Between the dust filter and the blower of a robot vacuum we need a duct that also carries the blower. Datum: robot's centre on the floor, x right, y back, z up.

The filter's frame faces forward at y 74, centred on x 36, z 36. A foam gasket lies before it, 68 × 32, 3 mm thick, with an opening of 58 × 22; it should be squeezed by a third. The blower lies flat with its underside at z 51 and a 22 mm inlet at (36, 45), sealed by a 3 mm foam ring. Its rubber-mounted lugs are at (-1.5, 52), (73.5, 38) and (73.5, 62), for 2.9 mm screws. The chassis offers bosses at (-1.5, 64) and (76, 51), tops at z 22, and its floor is at z 14. The brush roller's frame reaches back to y 30.

Suction is 6 kPa when blocked. The filter comes out for cleaning, and then no finger may reach the impeller. We make 60,000 a year.

The air has to turn from the filter up into the blower, in a box that doesn't buckle at 6 kPa. ABS, moulded with one slide that cores the duct from the filter's side, does it in one piece without a joint to seal.

The passage is 64 × 24 mm at its mouth, four times the inlet's area. Its roof is 2 mm thick. Taken as a strip across 64 mm, it sees 0.006 × 64² / 8 = 3.1 N mm per mm, or 4.6 MPa. The inlet takes 22 of the roof's 40 mm at mid-span, which raises that to about 10 MPa, still low for ABS. The mouth ends at y 72, which squeezes the gasket to 2 mm; the roof at z 49 does the same for the foam ring.

Two bars, 1.4 mm wide, cross the inlet and leave gaps of 6.4 mm, too narrow for a 12 mm test finger. They draw with the roof and need no separate grille.

Three hollow posts beside the box carry the blower at z 51, so its weight doesn't rest on the seal. Two flat lugs reach the chassis' bosses. The box hangs 1 mm below the bosses' tops, and a plain left wall, at x 1.6, would touch the 6.2 mm boss at (-1.5, 64), whose edge is at -1.5 + 3.1 = 1.6. So the box's lower edge is cut back by 0.5 mm beside that boss, over 8 mm of its length and up to z 22; the floor is solid there, so the duct stays tight.

The part in CadQuery (millimetres):

```python
"""Fan duct."""

import math
import cadquery as cq

DRAFT = 0.6
PILOT = 2.3
CLEAR = 3.3
POST_D = 8.4
POST_CORE = 4.8
FILTER_X = 36
FAN, FAN_Z, DUCT_Y, DUCT_TOP = (36, 45), 51, (31.6, 72), 49
FAN_EYE, GRILLE_PITCH, GRILLE_BAR = 22, 7.8, 1.4  # two bars across the fan's eye keep fingers off the impeller
FAN_SCREWS, DUCT_SCREWS = [(-1.5, 52), (73.5, 38), (73.5, 62)], [(-1.5, 64), (76, 51)]
SENSOR_LUG_Z = 22


def at_z(z, at=(0, 0)):
    return cq.Workplane("XY", origin=(*at, z))


def posts(body, points, back, tip, pilot=PILOT):
    """Tall hollow posts from 1 mm past back up to tip, cored from back to 9 mm short of the tip, with a pilot hole for the rest."""
    outer = at_z(back + 1).pushPoints(points).circle(POST_D / 2).extrude(tip - back - 1, taper=DRAFT)
    core = at_z(back).pushPoints(points).circle(POST_CORE / 2).extrude(tip - 9 - back, taper=DRAFT)
    pilots = at_z(tip - 9).pushPoints(points).circle(pilot / 2).extrude(9)
    return body.union(outer).cut(core).cut(pilots)


def duct_bore():
    bottom, top = 23, DUCT_TOP - 2
    outline = cq.Sketch().rect(64, top - bottom).vertices().fillet(2)
    return (
        cq.Workplane("XZ", origin=(FILTER_X, DUCT_Y[1], (bottom + top) / 2))
        .placeSketch(outline)
        .extrude(DUCT_Y[1] - DUCT_Y[0] - 2, taper=DRAFT)
    )


y0, y1 = DUCT_Y[0] - 0.2, DUCT_Y[1] + 1
duct = at_z(21, (FILTER_X, (y0 + y1) / 2)).rect(2 * 34.4, y1 - y0).extrude(DUCT_TOP - 21, taper=DRAFT)
duct = duct.cut(cq.Workplane("XY").box(100, 8, 60, centered=False).translate((-10, DUCT_Y[1], 0)))

# the lower edge clears the chassis' 6.2 mm boss by 0.5
duct = duct.cut(at_z(20, DUCT_SCREWS[0]).rect(7.2, 8).extrude(SENSOR_LUG_Z - 20, taper=DRAFT))

for x, y in DUCT_SCREWS:
    inner = FILTER_X + math.copysign(30, x - FILTER_X)
    lug = at_z(SENSOR_LUG_Z, ((x + inner) / 2, y)).slot2D(abs(x - inner) + 7, 7).extrude(2)
    duct = duct.union(lug)
duct = duct.cut(at_z(SENSOR_LUG_Z).pushPoints(DUCT_SCREWS).circle(CLEAR / 2).extrude(2))

duct = posts(duct, FAN_SCREWS, 21, FAN_Z)

duct = duct.cut(at_z(DUCT_TOP - 3, FAN).circle(FAN_EYE / 2).extrude(3))
duct = duct.union(
    at_z(DUCT_TOP - 3, FAN)
    .rarray(GRILLE_PITCH, 1, 2, 1)
    .rect(GRILLE_BAR, FAN_EYE)
    .extrude(3, taper=DRAFT)
)
duct = duct.cut(duct_bore())

result = duct
```
